Behind the cells of a solar module, a layer is needed that bonds them to the backsheet in a vacuum laminator at about 140 °C, insulates them, and lasts 25 years at -40 to +85 °C. It covers a pane of 1716 x 1128 mm with 2 mm corners; the 0.18 mm cells sink into it by half their thickness, with 0.3 mm wires on their backs. At mid-length, on the pane's centre and 368 mm to either side, a pair of ribbon tails passes through, each 6 x 0.4 mm with 5 mm between them, and 500,000 modules a year take one layer each.

This layer has to fill the space around cells and wires, then hold for 25 years. I chose clear EVA film: it softens in the laminator, flows round the wires and cross-links there. It insulates, though it stiffens towards -40 °C. The product's material list names EPDM rubber instead; that entry must be changed to EVA before film is ordered.

The sheet is 0.5 mm thick. Half a cell and a wire take 0.09 + 0.3 = 0.39 mm, which leaves 0.11 mm between wire and backsheet. A 0.4 mm sheet would leave 0.01 mm.

It is cut flat from the roll to the pane's outline, 1716 x 1128 mm with 2 mm corners. Three 12 mm holes, 368 mm apart across the middle, pass the tails. A tail's outer corner lies 4.2 mm from the hole's centre, so 1.8 mm stays free for threading. Round holes have no corners from which the soft sheet could tear while it is handled.

CAD program (build123d, mm):

```python
"""Rear film."""

from build123d import *

CELL_W = 182
COLUMN_GAP = 2
COLUMN_PITCH = CELL_W + COLUMN_GAP
GROUP_PITCH = 2 * COLUMN_PITCH
PANE_L, PANE_W, PANE_R = 1716, 1128, 2
FILM_T = 0.5
TAIL_HOLE = 12
thickness = FILM_T
tail_holes = True

with BuildPart() as sheet:
    with BuildSketch():
        RectangleRounded(PANE_W, PANE_L, PANE_R)
        if tail_holes:
            with GridLocations(GROUP_PITCH, 0, 3, 1):
                Circle(TAIL_HOLE / 2, mode=Mode.SUBTRACT)
    extrude(amount=thickness)

result = sheet.part
```
